Two identical pieces, back to back, make one oil-filled cooling panel of a transformer radiator. Design that piece. There are 32 in each transformer, so 6,400 a year.

Take the lower header's centre as the datum. The headers are 88.9 mm tubes at heights 0 and 860, square to the panel. In each, a slot faces the panel's middle, 60 mm across the tube and 12 mm along it. Oil enters by one and leaves by the other. The panel's side edges stand in notched rods at heights 46, 430 and 814. The notches are 2.2 mm wide, and their floors lie 260.3 mm from the centre line. Panels stand 45 mm apart, and air has to rise between them.

The oil is at 0.66 bar in a fault, and the panel must not balloon. It will be welded and then painted, and lives outdoors.

At 6,400 a year, press tools pay. I use 1 mm DC01, which draws well. Two edges make 2 mm and fit the rods' notches.

The piece is 520 wide. Its straight sides reach to 40 from the header centres, so the rods at 46 still hold a straight edge. The pointed ends are cut to the header's 88.9 round for welding.

A flat 10 mm rim takes the seam weld. Inside it the sheet rises 4.5, so a pair holds a 9 mm oil space and leaves 34 for air. At each header a swell adds 4 mm, and the pair opens to 17, wider than the 12 mm slot.

Unsupported, the sheet would balloon. Six flutes at 75 pitch dip back to the seam's plane, where the halves are spot welded. The 70 mm left between welds sees about 0.066 × 70² / 2 = 160 MPa as a flat strip. That is near yield for soft sheet, so a pressure test must settle it. A shallow crease runs between each two flutes.

The model, in CadQuery:

```python
"""Short panel half. The origin is midway between the headers, 430 above the lower one's centre, on the face that meets the other half; y points up and z outward."""

from math import radians, tan
import cadquery as cq

RIGHT = (1, 0, 0)
DOWN = (0, 0, -1)
BOTH = (-1, 1)
DN80 = 88.9
NECK_CENTRES = 860
PANEL_W = 520
PANEL_T = 1
PANEL_PITCH = 45
PANEL_APEX, PANEL_SHOULDER = 2, 40  # from each header's centre toward the panel's middle
PANEL_SEAM, PANEL_DEPTH, PANEL_DRAFT = 10, 4.5, 65
SWELL_R, SWELL_TOP_R, SWELL_H = 88, 66, 4
FLUTES, FLUTE_PITCH, FLUTE_W, FLUTE_END = 6, 75, 24, 92
CREASE_W, CREASE_DEPTH = 10, 1.5


def panel_outline(centres, inset):
    half, apex = PANEL_W / 2 - inset, centres / 2 - PANEL_APEX - inset
    shoulder = apex - (PANEL_SHOULDER - PANEL_APEX) * half / (PANEL_W / 2)
    return [(half, -shoulder), (half, shoulder), (0, apex), (-half, shoulder), (-half, -shoulder), (0, -apex)]


def panel_form(centres, z):
    """All that lies under the pressed face whose seam is at z: oil channels, flutes, and a swell at each header."""
    top, high = z + PANEL_DEPTH, PANEL_DEPTH + SWELL_H
    crown = cq.Workplane("XY", origin=(0, 0, z - 1)).box(
        2 * PANEL_W, 2 * centres, PANEL_DEPTH + 1, centered=(True, True, False)
    )
    for s in BOTH:
        swell = cq.Solid.makeCone(SWELL_R, SWELL_TOP_R, SWELL_H, pnt=cq.Vector(0, s * centres / 2, top))
        crown = crown.union(cq.Workplane(obj=swell))
    plate = (
        cq.Workplane("XY", origin=(0, 0, z))
        .polyline(panel_outline(centres, 0))
        .close()
        .extrude(-PANEL_T)
    )
    form = (
        cq.Workplane("XY", origin=(0, 0, z))
        .polyline(panel_outline(centres, PANEL_SEAM))
        .close()
        .workplane(offset=high + 1)
        .polyline(panel_outline(centres, PANEL_SEAM + (high + 1) * tan(radians(PANEL_DRAFT))))
        .close()
        .loft(ruled=True)
        .intersect(crown)
        .union(plate)
    )
    for count, width, depth in ((FLUTES, FLUTE_W, PANEL_DEPTH), (FLUTES - 1, CREASE_W, CREASE_DEPTH)):
        grooves = (
            cq.Workplane(cq.Plane((0, 0, top), RIGHT, DOWN))
            .rarray(FLUTE_PITCH, 1, count, 1)
            .slot2D(centres - 2 * FLUTE_END - FLUTE_W + width, width, 90)
            .extrude(depth, taper=PANEL_DRAFT)
        )
        form = form.cut(grooves)
    return form


centres = NECK_CENTRES

outside, inside = panel_form(centres, PANEL_T), panel_form(centres, 0)
ports = (
    cq.Workplane("XY", origin=(0, 0, -1))
    .pushPoints([(0, s * centres / 2) for s in BOTH])
    .circle(DN80 / 2)
    .extrude(PANEL_PITCH)
)

result = outside.cut(inside).cut(ports)
```
